- Links the roll motor behind a drone's camera to the tilt motor at its side.
- Datum: where the roll axis (y, aft) crosses the tilt axis (x); z up, in mm.
- Roll shaft: 4 across, with a flat facing up 1.5 above its axis. It stands out from a fixed face at y = 36 to its end at y = 30.5.
- Tilt motor: seat face at x = 35, facing outward. It has a 9 × 1.5 pilot, three M2 threads on a circle of 17 with one at the top, and leads 8.5 below the axis with a plug that needs a 5 hole. Its shaft reaches inward to x = 25.5.
- The camera's carrier sweeps a radius of 26 up to x = 20, and of 30 from x = −14 to −8; its hub, 11 across, ends at x = 30.5. Tilted 135° down, the lens reaches back to y = 22.7 at z = −14.8.
- Carries 150 g near the datum, at up to 3 g. Any flexing shows in the picture.
- 4,000 a year.

The arm must reach round the camera from one side only, so stiffness decides. It is milled from aluminium as an L-shaped bar, 11 mm high. At 3 g the camera puts on 4.4 N, with levers of 33 and 35 mm. In the 4 mm side leg that is about 2 MPa in bending and 3 in twist when it acts downward, and 5 in bending when it acts fore and aft, so strength is ample.

The hub is 5 mm thick, from y = 30.5 to 35.5, which uses the shaft's free length and clears the fixed face by 0.5 mm. Its bore is reamed to 4.02 mm. A threaded hole from above takes a set screw onto the shaft's flat.

The hub starts at x = −5.5, beside the carrier's wider sweep. From there the bar passes 4.5 mm outside the narrower one and about 12 mm from the lens at full tilt. It turns the corner at 45°, then runs forward at x = 31 to 35, 0.5 mm clear of the hub. It ends in a round flange of 24 mm with holes for the motor's pilot, screws and lead plug. Fillets of 4 mm ease the corners.

The part in FreeCAD (millimetres):

```python
"""Roll arm. From a hub on the roll shaft, round the camera to the tilt motor's flange.
The brief's datum, where the roll and tilt axes cross, lies at (0, -67, 102) here; x, y and z point the same way."""

import math
import FreeCAD as App
import Part
from FreeCAD import Vector

AXES_Z = 102
TILT_Y = -67
GIMBAL_D = 24
GIMBAL_PILOT = (9, 1.5)
GIMBAL_PCD = 17
HUB_BORE = 4.02
ROLL_HUB_Y, ROLL_BAR, TILT_FLANGE_X = (-36.5, -31.5), 11, (31, 35)
PLUG_WAY = 5  # a motor's plug passes this hole


def bolt_circle(d, count, first=0):
    return [(d / 2 * math.cos(a), d / 2 * math.sin(a)) for a in (math.radians(first + 360 * k / count) for k in range(count))]


MOTOR_HOLES = bolt_circle(GIMBAL_PCD, 3, 90)
LEAD_HOLE = (0, -GIMBAL_PCD / 2)  # between two screws, for the motor's leads
TILT_MOTOR = Vector(TILT_FLANGE_X[1], TILT_Y, AXES_Z)


def motor_seat(motor):
    """The holes in an arm's flange, 4 thick, for a motor's pilot, screws and leads."""
    holes = [(0, 0, GIMBAL_PILOT[0]), (*LEAD_HOLE, PLUG_WAY)] + [(y, z, 2.2) for y, z in MOTOR_HOLES]
    return [Part.makeCylinder(d / 2, 4, motor + Vector(0, y, z), Vector(-1, 0, 0)) for y, z, d in holes]


def flange_profile(x, r, half, fillet):
    """A disc of radius r with a neck toward +y, the corners between them filleted."""
    def at(y, z):
        return Vector(x, TILT_Y + y, AXES_Z + z)

    end = r + 3
    cz = half + fillet
    cy = math.sqrt((r + fillet) ** 2 - cz ** 2)  # the fillet's centre
    ty, tz = cy * r / (r + fillet), cz * r / (r + fillet)  # where it meets the disc
    a = (math.atan2(cz, cy) + math.pi + 1.5 * math.pi) / 2
    my, mz = cy + fillet * math.cos(a), cz + fillet * math.sin(a)
    return Part.Face(Part.Wire([
        Part.Arc(at(ty, tz), at(-r, 0), at(ty, -tz)).toShape(),
        Part.Arc(at(ty, -tz), at(my, -mz), at(cy, -half)).toShape(),
        Part.LineSegment(at(cy, -half), at(end, -half)).toShape(),
        Part.LineSegment(at(end, -half), at(end, half)).toShape(),
        Part.LineSegment(at(end, half), at(cy, half)).toShape(),
        Part.Arc(at(cy, half), at(my, mz), at(ty, tz)).toShape(),
    ]))


(front, back), (inner, outer) = ROLL_HUB_Y, TILT_FLANGE_X

points = [(-5.5, back), (-5.5, front), (inner - 10, front), (inner, front - 10), (inner, TILT_Y), (outer, TILT_Y), (outer, back - 13), (outer - 13, back)]
outline = Part.makePolygon([Vector(x, y, AXES_Z - ROLL_BAR / 2) for x, y in points + points[:1]])
bar = Part.Face(outline).extrude(Vector(0, 0, ROLL_BAR))
corners = [e for e in bar.Edges if e.BoundBox.ZLength > ROLL_BAR / 2 and e.CenterOfMass.x > 0 and e.CenterOfMass.y > TILT_Y + 1]
bar = bar.makeFillet(4, corners)

flange = flange_profile(inner, GIMBAL_D / 2, ROLL_BAR / 2, 4).extrude(Vector(outer - inner, 0, 0))
arm = bar.fuse(flange).removeSplitter()

for hole in motor_seat(TILT_MOTOR):
    arm = arm.cut(hole)
arm = arm.cut(Part.makeCylinder(HUB_BORE / 2, back - front, Vector(0, back, AXES_Z), Vector(0, -1, 0)))
arm = arm.cut(Part.makeCylinder(1, ROLL_BAR, Vector(0, (front + back) / 2, AXES_Z)))

result = arm.removeSplitter()
Part.show(result)
```
